This piece insulates one side of a stator tooth from its coil, and the coil from the next one, in a 200 V class servo motor. Measure x outward from the motor axis along the tooth, y across it.

The tooth's side lies at y 5.5 from x 38.9 to 52.5. There the yoke begins, square to the tooth. At the inner end the back of the tooth's tip slopes away inward, 55° off the tooth's centreline, out to y 7.7. The slot's middle plane runs 15° from the tooth's centreline. The stack is 30 mm long; moulded end pieces continue its sides flush, by 3.5 mm. Every 0.1 mm of thickness costs copper, so stay under 0.3 mm.

The coil is wound over the piece by machine, and neighbouring coils may belong to different phases. Windings reach 125 °C and are varnished. Two per tooth, twelve teeth, 20,000 motors: 480,000 a year.

Polyester film 0.25 mm thick insulates in less room than a moulded wall, and at 480,000 a year it is cheap to cut on a steel-rule die and crease hot.

One strip does both jobs. It starts with a 2.4 mm lip over the back of the tooth's tip, runs up the tooth's side and along the yoke, and ends in a 13.2 mm flap. The flap stands open while the coil is wound. Folded over it afterwards, it lies 0.03 mm off the slot's middle plane and reaches almost to the tip, so two films part neighbouring coils.

The strip is 35 mm long, 2.5 mm past each end of the stack. That overlap on the end pieces lengthens the surface path from wire to iron. The creases have an inside radius of 0.3 mm, so the film lies close in the corners.

The model, in OpenSCAD:

```openscad
// Slot liner.

$fn = 96;

SLOTS = 12;
SHEET = 0.5;
SHEETS = 60;
STACK_L = SHEET * SHEETS;
YOKE_X = 52.5;
TOOTH_W = 11;
TIP_X = 38.9;
TIP_SLOPE = 55;
LINER_T = 0.25;
LINER_R = 0.3;
LINER_LAP = 2.5;  // past each end of the stack, over the insulator: the creepage from wire to iron
LINER_LIP = 2.4;  // along the back of the tooth tip
LINER_FLAP = 13.2;  // folded over the wound coil, it parts the phases in the slot
FLAP_PLAY = 0.03;

half = 180 / SLOTS;

// How far a wall leans over a depth.
function lean(depth, degrees) = abs(depth) * tan(degrees);

function polar(radius, degrees) = radius * [cos(degrees), sin(degrees)];

// The middle of the film: in over the tip, up the tooth, along the yoke, and back down the middle of the slot.
function liner_line() =
    let (
        tip = TIP_X + lean(LINER_T / 2, TIP_SLOPE / 2),
        y = TOOTH_W / 2 + LINER_T / 2,
        yoke = YOKE_X - LINER_T / 2,
        fold = lean(yoke, half) - (FLAP_PLAY + LINER_T / 2) / cos(half)
    )
    [
        [tip, y] + polar(LINER_LIP, 180 - TIP_SLOPE),
        [tip, y],
        [yoke, y],
        [yoke, fold],
        [yoke, fold] - polar(LINER_FLAP, half)
    ];

// The heading of each leg of the line; every bend turns left.
headings = [-TIP_SLOPE, 0, 90, 180 + half];

// One face of the film, with its bends at radius r.
function liner_side(r) =
    let (
        line = liner_line(),
        middle_r = LINER_R + LINER_T / 2,
        steps = $fn / 4
    )
    concat(
        [line[0] + polar(r - middle_r, headings[0] - 90)],
        [
            for (i = [1:3])
                let (
                    a = headings[i - 1],
                    b = headings[i],
                    centre = line[i] + polar(middle_r / cos((b - a) / 2), (a + b) / 2 + 90)
                )
                for (k = [0:steps])
                    centre + polar(r, a - 90 + (b - a) * k / steps)
        ],
        [line[4] + polar(r - middle_r, headings[3] - 90)]
    );

module liner_profile() {
    outer = liner_side(LINER_R + LINER_T);
    inner = liner_side(LINER_R);
    polygon(concat(outer, [for (i = [len(inner) - 1:-1:0]) inner[i]]));
}

module liner() {
    linear_extrude(height = STACK_L + 2 * LINER_LAP, center = true)
        liner_profile();
}

liner();
```
